When a drone's spray boom is swung down level, something at its foot has to stop it. That is this part's job, and it must stay where it is set on the boom.

The boom is a carbon tube, 22 mm outside with a 1 mm wall. Measured along it from the pivot, the tube's foot ends 54 mm behind, and the stop acts 48 mm behind. In the level position the bracket's flat underside lies 14 mm above the tube's axis, and the stop meets it there. Below the tube there is free space.

A 30 N knock on the outer nozzle, 679 mm out, plus the boom's weight, presses the stop with about 440 N. It lives in spray mist and is set once, at assembly, with a hand tool. Two per drone, 600 a year.

Left to itself, the tube's 1 mm wall would take 440 N on a line and crush. A ring spreads that load around the tube, so I mill one from aluminium 6061, 12 mm long. It is anodised, because bare aluminium corrodes against carbon in the wet. Centred at 48 mm, it ends flush with the tube's foot.

The bracket's face sets the outer radius at 14 mm, which leaves almost 3 mm of wall. As the ring is round, it meets the face at the right height even if it is turned a little.

It has to hold a carbon tube without drilling it, so it is a clamp: a bore of 22.06 mm, a 1.2 mm slit, and one M3 screw across an ear. The ear points away from the bracket, into the free space, and the solid side takes the load. One half of the ear is drilled 3.4 mm, the other is tapped, so no nut is needed. Thread lock keeps the screw from shaking loose in flight. A chamfer at one end of the bore helps the ring onto the tube.

CAD program (CadQuery, mm):

```python
"""Foot ring, from its middle on the tube's axis, 48 behind the boom's pivot.

z runs along the tube toward the pivot. With the boom level, +y points up to the bracket and the ear points down.
"""

import cadquery as cq

CLEAR = {3: 3.4, 4: 4.5, 5: 5.5, 6: 6.6}
LEAD_IN = 0.4
TUBE_PLAY = 0.06
SLIT = 1.2
SMALL_CORNER_R = 2.2
BOOM_D = 22
BOOM_RING_R = 14
BOOM_RING_H = 12
BOOM_EAR = (12, 16.5, 21)

wide, screw, tip = BOOM_EAR

ear = cq.Workplane("XY").box(wide, tip, BOOM_RING_H).translate((0, -tip / 2, 0))
slit = cq.Workplane("XY").box(SLIT, tip, BOOM_RING_H).translate((0, -tip / 2, 0))
across = cq.Workplane("YZ", origin=(0, -screw, 0))

part = (
    cq.Workplane("XY")
    .circle(BOOM_RING_R)
    .extrude(BOOM_RING_H / 2, both=True)
    .union(ear)
    # the corners between the ring and the ear
    .edges("|Z")
    .edges(cq.selectors.BoxSelector((-wide / 2 - 1, -BOOM_RING_R, -1), (wide / 2 + 1, -1, 1)))
    .fillet(SMALL_CORNER_R)
)

# the tube's bore, with the chamfer at its mouth
part = (
    part.cut(cq.Workplane("XY").circle((BOOM_D + TUBE_PLAY) / 2).extrude(BOOM_RING_H, both=True))
    .faces(">Z")
    .edges(cq.selectors.NearestToPointSelector((0, 0, BOOM_RING_H / 2)))
    .chamfer(LEAD_IN)
)

# the slit, and the clamp screw's clearance and thread holes
result = (
    part.cut(slit)
    .cut(across.circle(CLEAR[3] / 2).extrude(-wide / 2))
    .cut(across.circle(3 / 2).extrude(wide / 2))
)
```
